- Reinforces the floor of a sheet-metal screen housing where it is screwed to its neck.
- Datum: centre of the neck joint, on the housing floor's inside.
- Floor: 1.2 mm steel with a 16 mm cable hole at the datum. The grommet in it has a flange of 19 mm.
- Neck: a plate 150 x 38 under the floor, with four screws M4 at x = ±66, y = ±10, driven from below. Nobody can hold nuts inside.
- Room: 19.8 toward the screen, 25 toward the back, 104 to either side.
- Load: people push the screen with 100 N, 76 above the floor.
- Yearly number: 200.

Pushing the screen tips the housing on its neck with 7.6 N m. The far pair of screws acts 29 mm from the neck plate's edge, so each sees about 130 N. Thin floor sheet would dish round the nuts and work loose over time.

A 3 mm plate of S235, spot welded to the floor, clamps it between two stiff faces. It has the neck plate's outline, 150 x 38 mm, so both bear on the same area, and it leaves 0.8 mm toward the screen side.

Four 5.4 mm holes take M4 clinch nuts, so the head goes on with a key from below. The middle hole is 20 mm and clears the grommet's flange. Laser cutting does all of it.

The part in CadQuery (millimetres):

```python
"""Head doubler."""

import cadquery as cq

CABLE_CLEAR = 20
FLANGE_W, FLANGE_D, FLANGE_T, FLANGE_SCREWS = 150, 38, 3, (132, 20)
CLINCH = {3: (4.2, 6.3, 1.5), 4: (5.4, 7.9, 2), 5: (6.4, 8.7, 2)}  # hole, body, height


def neck_plate(hole):
    return (
        cq.Workplane("XY")
        .box(FLANGE_W, FLANGE_D, FLANGE_T, centered=(True, True, False))
        .edges("|Z")
        .fillet(5)
        .faces(">Z")
        .workplane(origin=(0, 0, FLANGE_T))
        .hole(CABLE_CLEAR)
        .faces(">Z")
        .workplane(origin=(0, 0, FLANGE_T))
        .rarray(*FLANGE_SCREWS, 2, 2)
        .hole(hole)
    )


doubler = neck_plate(CLINCH[4][0])

result = doubler
```
